- A robot's forearm is driven by a hollow reducer. A wiring stem that stands still passes through its bore, and the reducer's input spins round it at up to 4,600 rpm. This part keeps the two apart.
- Datum: the reducer's output face, counted backward.
- Spinning bore: 19 mm, from 1 mm in front of the face to 71 mm behind it. Round its rear end spin screw heads, which leave 19.5 mm free between them and reach 74 mm. A fixed steel bracket begins at 80 mm.
- Stem: 15 mm diameter, pushed in from the forearm's side. The forearm turns ±190° about it.
- Seat in the forearm: 32 mm bore, 4.5 mm deep in front of the face, with a 28.5 mm hole behind its shoulder. An O-ring in a 1.5 mm gap will press on the part.
- No load but its own weight and light rubbing; no grease.
- 200 a year.

The stem rubs inside this tube without grease, so I turn it from acetal. Between a 15 mm stem and a 19 mm bore there are 2 mm a side to share out. I give 0.25 mm to the stem, 1.25 mm to the wall and 0.5 mm to the spinning input.

A wall that thin would give way under the tool over this length. The outside is therefore turned while the bar is solid, and the 15.5 mm bore is drilled last.

The tube is 81 mm long and ends 76.5 mm behind the output face: 5.5 mm past the end of the spinning bore, 2.5 mm past the screw heads and 3.5 mm short of the bracket. A collar 3 mm thick and 32.08 mm across is pressed into the forearm and leaves the 1.5 mm for the O-ring. The spinning input stands 1 mm into that gap and clears the collar by 0.5 mm. The mouth at the collar opens to 18.5 mm, to guide the stem in.

The model, in CadQuery:

```python
"""J4 cable tube. z = 0 is the collar's front face, 4.5 mm in front of the reducer's output face, and z runs backward."""

import cadquery as cq

TUBES = {"J1": (58, 34, 30, 131), "J4": (32, 18, 15.5, 81)}  # collar, outside, bore, length
TUBE_COLLAR = 3
LEAD = 0.5  # lead-in of bores and spigots


def tube_profile(joint):
    """The liner of a hollow reducer. Its collar is pressed into the driven link."""
    collar, d, bore, length = TUBES[joint]
    collar += 0.08
    return ([(d - 0.6, length), (d, length - 0.3), (d, TUBE_COLLAR), (collar, TUBE_COLLAR), (collar, LEAD), (collar - 2 * LEAD, 0)],
            [(bore + 1.2, length), (bore, length - 0.6), (bore, 1.5), (bore + 3, 0)])


outside, inside = tube_profile("J4")

result = (
    cq.Workplane("XZ")
    .polyline([(d / 2, z) for d, z in inside + outside[::-1]])
    .close()
    .revolve(360, (0, 0), (0, 1))
)
```
